- Carries the rotor of a servo motor and is its output. Datum: mounting face, z toward the tip.
- Customer's coupling: 14 h6 over 25 mm, tip at z = 30, key 5 x 5 x 20 standing 2 mm proud, M5 thread in the end; it needs a shoulder to stop on.
- Front bearing 17 x 35 x 10, z = -1 to -11, fitted over the tip.
- Rear bearing 10 x 26 x 8, z = -39 to -47, fitted from behind.
- Rotor core: bore 16 mm, z = -14.5 to -34.8, pressed on from behind.
- Encoder hub: 10 mm bore from z = -47, with its floor at z = -49.8; M3 screw on the axis and a 1.5 mm spring pin 3.3 mm off it.
- Loads: 2.2 Nm peak; 245 N radial at z = 17.5; 74 N axial either way; 6500 rpm.
- Quantity: 60,000 a year.

Every diameter shares one axis, so the shaft is turned from C45 bar and its journals are ground. Strength isn't the limit: at the front bearing 245 N x 23.5 mm = 5.8 Nm bends a 17 mm section, which is 12 MPa. Even if the whole moment reached the 16.6 mm floor of the relief groove at that bearing's shoulder, it would give 13 MPa; tripled by the groove's corner that is under 40 MPa, and C45 bears over 200 MPa in reversed bending.

A 16.8 mm collar with a bevelled edge gives the coupling a 1.1 mm shoulder and still lets the 17 mm bearing pass. Behind that bearing a 20.5 mm collar stops its inner ring on one side and the rotor core on the other. The core's seat is knurled and 0.02 mm over its bore, so that it holds the torque. A 13 mm neck follows and ends in the shoulder for the rear bearing.

Both journals and the core's seat have a relief groove at their shoulders, 1 mm wide and 0.2 mm deep. Without it they would have to meet the shoulders in a sharp corner, which no grinding wheel or turning tool leaves: the bearings clear a radius of only 0.3 mm there, and the core's first sheet clears none. The groove's own corner has a radius of 0.15 mm, which ends below the seat, so that bearings and core sit square. The core keeps 19.3 of its 20.3 mm of grip.

The rear end stops at z = -49.5, 0.3 mm short of the hub's floor, so the hub clamps the bearing and not the shaft. The pin's hole leaves 1 mm of steel to the M3 thread. The keyway is 4.98 mm wide, to grip the key.

CAD program (CadQuery, mm):

```python
"""Shaft."""

import math
import cadquery as cq

LEAD_IN = 0.4  # chamfer at the rear end
TAP_DRILL = {1.6: 1.25, 2: 1.6, 2.5: 2.05, 3: 2.5, 5: 4.2}
DRILL_POINT = 140
EDGE_BREAK = 0.3
FRONT_SEAT_Z = 1
SHAFT_D, SHAFT_TIP, SHAFT_END_L, SHAFT_CHAMFER = 13.995, 30, 25, 0.5
COLLAR_D, COLLAR_LEAD, SHOULDER_R = 16.8, 1.4, 0.4
KEY_W = 5
KEY_L = 20
KEY_DEPTH = 3
KEY_FROM_TIP = 2
KEYWAY_W = 4.98  # 5 P9
TIP_SINK_D, TIP_THREAD, TIP_DRILL = 8.1, 12, 15
BEARING_FIT = 0.004  # k5 on both journals, for bearings with C3 clearance
THRUST_D, CORE_SEAT_D, CORE_FIT, NECK_D, SHAFT_REAR = 20.5, 16, 0.02, 13, -49.5  # the core's seat is knurled
RELIEF_W, RELIEF_DEPTH, RELIEF_R = 1, 0.2, 0.15  # grooves where the journals and the core's seat meet their shoulders
REAR_THREAD, REAR_DRILL = 6, 8
HUB_PIN_D = 1.5
HUB_PIN_IN = 2.7
HUB_PIN_R = 3.3
FRONT_BEARING, REAR_BEARING = (17, 35, 10), (10, 26, 8)
SHIM_T = 0.3
WAVE_WASHER_HIGH = 1.7
FRONT_BEARING_Z = FRONT_SEAT_Z - SHIM_T - WAVE_WASHER_HIGH - FRONT_BEARING[2]
REAR_BEARING_Z = -47
RETAINER_Z = REAR_BEARING_Z + REAR_BEARING[2]
SHEETS = 58
SHEET_T = 0.35
STACK = SHEETS * SHEET_T
STACK_FRONT = -14.5
STACK_REAR = STACK_FRONT - STACK
HUB_FIT = 0.02


def tan(degrees):
    return math.tan(math.radians(degrees))


def half_section(points, rounds=()):
    """A face to revolve about Z, from (radius, z) corners; rounds: (corner's number, radius)."""
    section = cq.Sketch().polygon([*points, points[0]])
    for k, radius in rounds:
        corner = cq.selectors.NearestToPointSelector((*points[k], 0))
        section = section.vertices(corner).fillet(radius).reset()
    return cq.Workplane("XZ").placeSketch(section)


def tapped(size, thread, depth):
    """A blind tapped hole from z = 0 downward."""
    r = TAP_DRILL[size] / 2
    return half_section(
        [(0, 0), (size / 2, 0), (size / 2, -thread), (r, -thread), (r, -depth), (0, -depth - r / tan(DRILL_POINT / 2))]
    ).revolve(360, (0, 0, 0), (0, 1, 0))


def drilled(d, depth):
    """A blind hole from z = 0 downward."""
    return half_section(
        [(0, 0), (d / 2, 0), (d / 2, -depth), (0, -depth - d / 2 / tan(DRILL_POINT / 2))]
    ).revolve(360, (0, 0, 0), (0, 1, 0))


def shaft_outline():
    """(radius, z) corners from the tip to the rear end."""
    end, collar, shoulder = SHAFT_D / 2, COLLAR_D / 2, SHAFT_TIP - SHAFT_END_L
    front, rear = (FRONT_BEARING[0] + BEARING_FIT) / 2, (REAR_BEARING[0] + BEARING_FIT) / 2
    thrust, seat, neck, c = THRUST_D / 2, (CORE_SEAT_D + CORE_FIT) / 2, NECK_D / 2, EDGE_BREAK
    hub = (REAR_BEARING[0] - HUB_FIT) / 2
    w, d = RELIEF_W, RELIEF_DEPTH
    return [(end - SHAFT_CHAMFER, SHAFT_TIP), (end, SHAFT_TIP - SHAFT_CHAMFER), (end, shoulder), (collar - c, shoulder), (collar, shoulder - COLLAR_LEAD), (collar, 0), (front, -0.6),
            (front, FRONT_BEARING_Z + w), (front - d, FRONT_BEARING_Z + w - d), (front - d, FRONT_BEARING_Z),
            (thrust - c, FRONT_BEARING_Z), (thrust, FRONT_BEARING_Z - c), (thrust, STACK_FRONT + c), (thrust - c, STACK_FRONT),
            (seat - d, STACK_FRONT), (seat - d, STACK_FRONT - w + d), (seat, STACK_FRONT - w),
            (seat, STACK_REAR - 0.2), (seat - 0.4, STACK_REAR - 1.2), (neck, STACK_REAR - 1.2), (neck, RETAINER_Z + c), (neck - c, RETAINER_Z),
            (rear - d, RETAINER_Z), (rear - d, RETAINER_Z - w + d), (rear, RETAINER_Z - w),
            (rear, REAR_BEARING_Z + 0.3), (hub, REAR_BEARING_Z), (hub, SHAFT_REAR + LEAD_IN), (hub - LEAD_IN, SHAFT_REAR)]


def key_plane():
    return cq.Plane(
        origin=(SHAFT_D / 2 - KEY_DEPTH, 0, SHAFT_TIP - KEY_FROM_TIP - KEY_L / 2), xDir=(0, 0, 1), normal=(1, 0, 0)
    )


shaft = half_section(
    [(0, SHAFT_TIP), *shaft_outline(), (0, SHAFT_REAR)],
    [(3, SHOULDER_R), *[(k, RELIEF_R) for k in (10, 15, 23)]],
).revolve(360, (0, 0, 0), (0, 1, 0))

tip_hole = tapped(5, TIP_THREAD, TIP_DRILL)
tip_sink = half_section([(0, 0), (TIP_SINK_D / 2, 0), (0, -TIP_SINK_D / 2)]).revolve(360, (0, 0, 0), (0, 1, 0))
rear_hole = tapped(3, REAR_THREAD, REAR_DRILL).rotate((0, 0, 0), (1, 0, 0), 180)
pin_hole = drilled(HUB_PIN_D, HUB_PIN_IN).rotate((0, 0, 0), (1, 0, 0), 180)
keyway = cq.Workplane(key_plane()).slot2D(KEY_L, KEYWAY_W).extrude(KEY_W)

result = (
    shaft
    .cut(tip_hole.translate((0, 0, SHAFT_TIP)))
    .cut(tip_sink.translate((0, 0, SHAFT_TIP)))
    .cut(rear_hole.translate((0, 0, SHAFT_REAR)))
    .cut(pin_hole.translate((HUB_PIN_R, 0, SHAFT_REAR)))
    .cut(keyway)
)
```
